An exercise bike's stop knob sits on a steel shaft that slides in a short guide tube. One bush at each end of the tube guides the shaft. Datum: the tube's end face.

- Guide tube: 19.05 mm outside, 15.25 mm bore, 104 mm long.
- Shaft: 9.53 mm, zinc plated. It moves 4.6 mm at each push.
- On the upper bush stands the return spring, 15 mm across, with 27 to 37 N. Between pushes, the same spring pulls a 16 mm clip on the shaft against the lower one.
- It must run dry, without grease, and must not jam when the palm pushes off centre.
- Two per bike: 80,000 a year.

Acetal slides on plated steel without grease and moulds in one shot, so the bush is a single plain moulding.

A 2 mm head, as wide as the tube, lies on its end and takes the spring or the clip. Both push the bush into the tube, so the press fit has little to hold: only the lower bush's own weight and the drag of the shaft on it while the knob goes down. Should that bush slip, it can follow the shaft by 4.6 mm at most, stays in the tube with its 10 mm shank, and is pushed home by the clip. Only the first 2.8 mm of the shank grips, with 0.08 mm of interference on the diameter. The rest tapers by 1° to a depth of 10 mm, which helps it enter the tube and leave the mould.

The bore is 9.88 mm at the head, 0.35 mm over the shaft, and opens slightly toward the inner end for draft. The tight ends of the two bushes thus lie farthest apart, 108 mm. The shaft can lean by only about 0.2°. The long guide also keeps an off-centre push from jamming it: even with a friction coefficient of 0.3, the palm would have to push 108 / (2 × 0.3) = 180 mm off the axis, well outside the knob.

CAD program (CadQuery, mm):

```python
"""Brake bush. The spring keeps the upper bush in the guide, and the shaft's clip the lower one."""

from math import radians, tan
import cadquery as cq

INCH = 25.4
WALL = 1.9
LAND = 2.8
GUIDE_D = 0.75 * INCH
SHAFT_D = 0.375 * INCH
BUSH_T = 2
DEPTH = 10

# Pressed into a bore below z = 0: a short land that grips, then draft.
shank_r = GUIDE_D / 2 - WALL + 0.04
tip_r = shank_r - (DEPTH - LAND) * tan(radians(1))

# The shaft hole widens downward.
hole_r = (SHAFT_D + 0.35) / 2
far_r = hole_r + (BUSH_T + DEPTH) * tan(radians(0.55))

result = (
    cq.Workplane("XZ")
    .polyline([
        (hole_r, BUSH_T),
        (GUIDE_D / 2, BUSH_T),
        (GUIDE_D / 2, 0),
        (shank_r, 0),
        (shank_r, -LAND),
        (tip_r, -DEPTH),
        (far_r, -DEPTH),
    ])
    .close()
    .revolve(360, (0, 0, 0), (0, 1, 0))
)
```
